- Job: frame and guide rail of a small linear slide. Datum: mounting face z = 0, mid-plane y = 0, motor end x = 0. Length between the two end castings: 300 mm.
- Machine: six M5 socket screws at x = 50, 150, 250 and y = ±15, fitted from above.
- Carriage: 39 mm wide, 54 mm long, underside at z = 8. Screw heads within y = ±6 hang down to z = 5.6.
- It rolls on 4 mm balls centred at y = ±19.75, z = 15, with contacts at 45 degrees. A 0.6 mm wire runs beside each row at y = ±22.35, z = 15.
- End castings: at each end four M3 screws at y = ±25, z = 4.5 and 17.5, and two 3 mm dowels at y = ±15, z = 3.25, set 5 mm deep.
- Switch rail: seat at y = -30, M2.5 screws at x = 50 and 250, z = 12.5.
- Load: 300 N down through the carriage. Stay below z = 23.5.
- Dusty, dry; 3,000 a year.

The base must be frame and raceway at once, so it needs a steel that hardens locally. I mill it from drawn C45 channel, induction harden the raceways and grind them.

The U is 60 x 23 mm with 10 mm walls and a 40 mm channel. It stands on two lands 12 mm wide, with 0.5 mm relief between and beside them, so only narrow strips need grinding flat.

The floor is at z = 6. An 18 mm trough down to z = 3.5 clears the hanging screw heads by 2.1 mm. That leaves 3 mm of steel, where the 150 N outward push of each row gives 150 x 13 / (54 x 3² / 6) = 24 MPa.

Counterbores down to z = 2.5 put the M5 heads at z = 7.5, 0.5 mm under the carriage.

Each raceway is a gothic arch with R2.1 flanks. A slot 1.2 mm high behind it, out to y = 23, clears the wire. Bell mouths 4.8 mm across lead the balls in at both ends.

The part in FreeCAD (millimetres):

```python
"""Base."""

import math
import FreeCAD as App
import Part
from FreeCAD import Vector

EDGE = 0.5  # edge breaks and lead-ins
PITCH = {2.5: 0.45, 3: 0.5, 4: 0.7, 5: 0.8}
CLEAR = {2.5: 2.9, 3: 3.4, 4: 4.5, 5: 5.5}


def both_sides(*places):
    return [(side * y, z) for y, z in places for side in (1, -1)]


BASE_L, BASE_W, BASE_H = 300, 60, 23
LAND_IN, LAND_OUT, RELIEF = 10, 22, 0.5
FOOT_CHAMFER, END_CHAMFER = 1.5, 0.8
TOP_CHAMFER = 4
CHANNEL_W, FLOOR_Z, FLOOR_R = 40, 6, 0.5
TROUGH_W, TROUGH_Z = 18, 3.5
MOUNT_PITCH, MOUNT_ROWS = 100, 30
MOUNT_HOLES = [(BASE_L / 2 + k * MOUNT_PITCH, side * MOUNT_ROWS / 2) for k in (-1, 0, 1) for side in (1, -1)]
MOUNT_CBORE, MOUNT_SEAT_Z = 9.5, 2.5  # for ISO 4762 M5
END_SCREW_Y, END_SCREW_LOW, END_SCREW_HIGH = 25, 4.5, 17.5
END_SCREWS = both_sides((END_SCREW_Y, END_SCREW_LOW), (END_SCREW_Y, END_SCREW_HIGH))
END_THREAD = 7
DOWELS = both_sides((15, 3.25))
DOWEL_IN = 5
DOWEL_PRESS = 2.98
GUIDE_BALL = 4
ROW_Y = 19.75
ROW_Z = 15
BALL_FIT = 0.002  # at each contact of a ball; balls are chosen by grade to take it up
ARCH_R = 2.1  # flanks of the gothic arch, 0.525 of the ball
RACE_R = GUIDE_BALL / 2 + BALL_FIT  # from a row's centre to each of its four contacts
ARCH_SHIFT = (ARCH_R - RACE_R) / math.sqrt(2)
ENTRY_R, ENTRY_L = 2.4, 0.8  # bell mouth at each end of a raceway, wider than the carriage's ball turns and wiper lips, 4.3 across
CROWN = 0.02
WIRE_SLOT_W, WIRE_SLOT_Y = 1.2, 23
RAIL_Z = 12.5
RAIL_SCREWS = (50, 250)
RAIL_THREAD = 5


def drill_depth(d, thread):
    """Depth at full diameter of the hole under a thread of that length."""
    return thread + 3 * PITCH[d]


def blind_hole(start, way, d, thread, core=None, depth=None):
    """A blind hole from start along way: d across for the thread's length, then the core and the drill's point."""
    core, depth = core or d - PITCH[d], depth or drill_depth(d, thread)
    point = core / 2 / math.tan(math.radians(59))
    hole = Part.makeCylinder(core / 2, depth, start, way)
    hole = hole.fuse(Part.makeCone(core / 2, 0, point, start + way * depth, way))
    if d > core:
        hole = hole.fuse(Part.makeCylinder(d / 2, thread, start, way))
    return hole


def gothic_arch(y, z):
    """The room of a guide ball between its two raceways: four arcs, which it touches at 45 degrees."""
    tip = math.sqrt(ARCH_R**2 - ARCH_SHIFT**2) - ARCH_SHIFT

    def at(r, angle):
        a = math.radians(angle)
        return Vector(0, y + r * math.cos(a), z + r * math.sin(a))

    arcs = [Part.Arc(at(tip, a), at(RACE_R, a + 45), at(tip, a + 90)).toShape() for a in (0, 90, 180, 270)]
    return Part.Face(Part.Wire(arcs)).extrude(Vector(BASE_L, 0, 0))


def diamond(centre, u, v, length):
    """A square bar with its corners at u and v from the centre."""
    points = [centre + u, centre + v, centre - u, centre - v, centre + u]
    return Part.Face(Part.makePolygon(points)).extrude(length)


half, inside = BASE_W / 2, CHANNEL_W / 2
outline = [(LAND_IN, RELIEF), (LAND_IN, 0), (LAND_OUT, 0), (LAND_OUT, RELIEF), (half - FOOT_CHAMFER, RELIEF),
           (half, RELIEF + FOOT_CHAMFER), (half, BASE_H - TOP_CHAMFER), (half - TOP_CHAMFER, BASE_H), (inside + EDGE, BASE_H),
           (inside, BASE_H - EDGE), (inside, FLOOR_Z), (TROUGH_W / 2, FLOOR_Z), (TROUGH_W / 2, TROUGH_Z)]
outline += [(-y, z) for y, z in reversed(outline)]
section = Part.makePolygon([Vector(0, y, z) for y, z in outline + outline[:1]])
base = Part.Face(section).extrude(Vector(BASE_L, 0, 0))

roots = [Vector(BASE_L / 2, y, z) for y, z in both_sides((inside, FLOOR_Z), (TROUGH_W / 2, TROUGH_Z))]
base = base.makeFillet(FLOOR_R, [e for e in base.Edges if any((e.CenterOfMass - root).Length < 0.01 for root in roots)])

for y, z in both_sides((ROW_Y, ROW_Z)):
    base = base.cut(gothic_arch(y, z))
# room for the retaining wires
base = base.cut(Part.makeBox(BASE_L, 2 * WIRE_SLOT_Y, WIRE_SLOT_W, Vector(0, -WIRE_SLOT_Y, ROW_Z - WIRE_SLOT_W / 2)))

for x in (0, BASE_L):
    base = base.cut(diamond(Vector(x, BASE_W, 0), Vector(END_CHAMFER, 0, 0), Vector(0, 0, END_CHAMFER), Vector(0, -2 * BASE_W, 0)))
    for y in (-inside, inside):
        # lead-in for the carriage
        base = base.cut(diamond(Vector(x, y, FLOOR_Z + FLOOR_R), Vector(EDGE, 0, 0), Vector(0, EDGE, 0), Vector(0, 0, BASE_H)))

for x, y in MOUNT_HOLES:
    base = base.cut(Part.makeCylinder(CLEAR[5] / 2, FLOOR_Z, Vector(x, y, 0)))
    base = base.cut(Part.makeCylinder(MOUNT_CBORE / 2, BASE_H, Vector(x, y, MOUNT_SEAT_Z)))

for x, way in ((0, Vector(1, 0, 0)), (BASE_L, Vector(-1, 0, 0))):
    for y, z in both_sides((ROW_Y, ROW_Z)):
        base = base.cut(Part.makeCone(ENTRY_R, GUIDE_BALL / 2 - CROWN, ENTRY_L, Vector(x, y, z), way))
    for y, z in END_SCREWS:
        base = base.cut(blind_hole(Vector(x, y, z), way, 3, END_THREAD))
    for y, z in DOWELS:
        base = base.cut(blind_hole(Vector(x, y, z), way, DOWEL_PRESS, DOWEL_IN, DOWEL_PRESS, DOWEL_IN))

for x in RAIL_SCREWS:
    base = base.cut(blind_hole(Vector(x, -half, RAIL_Z), Vector(0, 1, 0), 2.5, RAIL_THREAD))

result = base.removeSplitter()
Part.show(result)
```
